On each side of a robot's drive wheel, something must hold the wheel bearing away from the plate that carries the axle. The fixed axle is 10 mm in diameter. Hub and bearings make a stack 90 mm wide, centred between two steel plates 113 mm apart, each with a slot 10.3 mm wide from the axle down; the bearing's inner ring is 15.1 mm across outside, and the seal and hub around it turn. The wheel is pushed up between the plates by hand, with these pieces already on the axle, and then the axle nuts pull the plates in by up to half a millimetre and clamp the stack with about 10 kN. It works in mud and water. Each robot takes four, so 40 are made a year.

Half the free width is (113 − 90) / 2 = 11.5 mm. I make the spacer 11.3 mm long, so two of them leave 0.4 mm for the wheel to slip in, and the nuts close that.

It is a turned ring with a 10.2 mm bore. Stainless 303 cuts freely and needs no plating that the clamped faces would crush.

The bearing end is a 15 mm neck, so it touches only the inner ring. After 2 mm it widens by a cone to 20 mm, clear of the turning seal. The neck is the weakest section: 10 kN on 95 mm² is 105 MPa.

At the plate end, a 1.5 mm chamfer leads the wheel in, so nobody has to hold a heavy wheel to within 0.4 mm. It leaves a 17 mm face. The plate's slot takes some of its seat; the other 104 mm² bear 96 MPa.

CAD program (CadQuery, mm):

```python
"""Axle spacer. Its neck bears on the inner ring; the chamfer leads it in between the axle plates."""

import cadquery as cq

PLATE = 6
LEG_X = 510
RAIL = 25
HOOP_X = 660
WHEEL_X = 590
HUB_Z = (-50, 40)
SPACER_D, SPACER_BORE = 15, 10.2
AXLE_PLATES_X = (LEG_X + (RAIL + PLATE) / 2, HOOP_X - (RAIL + PLATE) / 2)
AXLE_PLAY, SPACER_END, SPACER_LEAD = 0.4, 20, 1.5  # the wheel slips in between its plates; the nuts then draw the rails in
SPACER_L = WHEEL_X + HUB_Z[0] - AXLE_PLATES_X[0] - PLATE / 2 - AXLE_PLAY / 2


def half_section(points):
    """A closed (radius, z) outline, to be revolved about z."""
    return cq.Workplane("XZ").polyline(points).close()


AXLE_SPACER_OUTLINE = [(SPACER_D / 2, 0), (SPACER_D / 2, 2), (SPACER_END / 2, 4), (SPACER_END / 2, SPACER_L - SPACER_LEAD), (SPACER_END / 2 - SPACER_LEAD, SPACER_L)]

spacer = half_section([(SPACER_BORE / 2, 0), *AXLE_SPACER_OUTLINE, (SPACER_BORE / 2, SPACER_L)]).revolve(360, (0, 0, 0), (0, 1, 0))

result = spacer
```
